In a toy's battery bay this part joins the plus end of one AA cell to the minus end of its neighbour and carries up to 1.2 A. The cell axes are 14.8 mm apart; measured from them on the bay's end wall, the roof starts 7.5 mm up, is 1.6 mm thick and has a slot of 3.3 × 0.7 mm over each axis, two ribs 6.5 mm apart and 1 mm high flank the plus axis from 2.0 mm below it upward, and a recess 3.4 mm wide and 1.1 mm deep lies under each axis from 4.3 mm down. Cells are pushed in from below, and a coil spring of 4.8 mm diameter, soldered on at the minus end, presses with about 7.5 N; 600,000 a year.

The end wall backs the part and the coil spring does the pressing, so it needs no spring temper. Plain DC01 sheet, 0.5 mm thick and nickel-plated, is enough, and at 600,000 a year it is stamped.

Each cell gets a finger 6 mm wide, which fits between the ribs. They stand 0.5 mm proud of it and keep a reversed cell's flat end away. The strip that joins the fingers is 2.3 mm wide and runs low, its top edge 2.2 mm below the axes, so it passes under the ribs' feet. Its 1.15 mm² drops only about 2 mV at 1.2 A.

Below each finger a 3 mm tongue is bent back 30° into the recess, so that a cell's pip rides up onto the plate instead of catching its edge. Above, 3 mm tabs pass through the roof and are bent over by 60° to hold the part.

The part in FreeCAD (millimetres):

```python
"""Bridge contact."""

import math
import FreeCAD as App
import Part
from FreeCAD import Vector

BAY_TOP = 20.6
BAY_WALL = 1.6
ROOF_Z = BAY_TOP + BAY_WALL
CELL_PITCH = 14.8
CELL_Z = 13.1
CONTACT_T, CONTACT_W, CONTACT_TAB, TAB_BEND, TAB_END = 0.5, 6, 3, 60, 2.5
CONTACT_LINK, TONGUE_BEND, TONGUE_END = (-4.5, -2.2), 30, 1.8  # the bridge's strip, from the cell's axis; a tongue under each plate leads the cell's pip onto it
TAB_ROOT, TAB_R = ROOF_Z - CELL_Z, 0.5  # where a contact's tab is bent, and its inside radius
TAB_TOP = TAB_ROOT + math.radians(TAB_BEND) * (TAB_R + CONTACT_T / 2) + TAB_END
TONGUE_ROOT = CONTACT_LINK[0] - 0.3


def contact_outline(cells, tab_top, tongue_end):
    """Corners (across, up, radius) of the flat plate for one or two cells: a finger for each, with a tab through the bay's roof above and a tongue below."""
    places, (low, link), top = [(k - (cells - 1) / 2) * CELL_PITCH for k in range(cells)], CONTACT_LINK, BAY_TOP - CELL_Z
    half, tab = CONTACT_W / 2, CONTACT_TAB / 2
    corners = [(places[0] - half, low, 0.5)]
    for u in places:
        corners += [(u - tab, low, 0), (u - tab, tongue_end, 0), (u + tab, tongue_end, 0), (u + tab, low, 0)]
    corners.append((places[-1] + half, low, 0.5))
    for u in places[::-1]:
        corners += [(u + half, link, 0.3)] * (u < places[-1])
        corners += [(u + half, top, 0.5), (u + tab, top, 0), (u + tab, tab_top, 0), (u - tab, tab_top, 0), (u - tab, top, 0), (u - half, top, 0.5)]
        corners += [(u - half, link, 0.3)] * (u > places[0])
    return corners


cells = 2
fitted = True

corners = contact_outline(cells, TAB_ROOT if fitted else TAB_TOP, TONGUE_ROOT)
flat = Part.Face(Part.makePolygon([Vector(u, v, 0) for u, v, _ in corners + corners[:1]]))
plate = flat.extrude(Vector(0, 0, CONTACT_T))
for radius in (0.5, 0.3):
    points = [Vector(u, v, CONTACT_T / 2) for u, v, r in corners if r == radius]
    edges = [e for e in plate.Edges if any(e.CenterOfMass.distanceToPoint(p) < 1e-3 for p in points)]
    if edges:
        plate = plate.makeFillet(radius, edges)

across = Vector(1, 0, 0)
strips = []
bends = [(TONGUE_ROOT, -1, TONGUE_BEND, TONGUE_END)]
if fitted:
    bends.append((TAB_ROOT, 1, TAB_BEND, TAB_END))
for y, way, angle, length in bends:
    centre = Vector(0, y, CONTACT_T / 2 + way * (TAB_R + CONTACT_T / 2))
    direction = App.Rotation(across, angle).multVec(Vector(0, way, 0))
    for k in range(cells):
        left = (k - (cells - 1) / 2) * CELL_PITCH - CONTACT_TAB / 2
        right = left + CONTACT_TAB
        root = Part.Face(Part.makePolygon([
            Vector(left, y, 0),
            Vector(right, y, 0),
            Vector(right, y, CONTACT_T),
            Vector(left, y, CONTACT_T),
            Vector(left, y, 0),
        ]))
        strips.append(root.revolve(centre, across, angle))
        strips.append(root.rotated(centre, across, angle).extrude(direction * length))

result = plate.multiFuse(strips).removeSplitter()
Part.show(result)
```
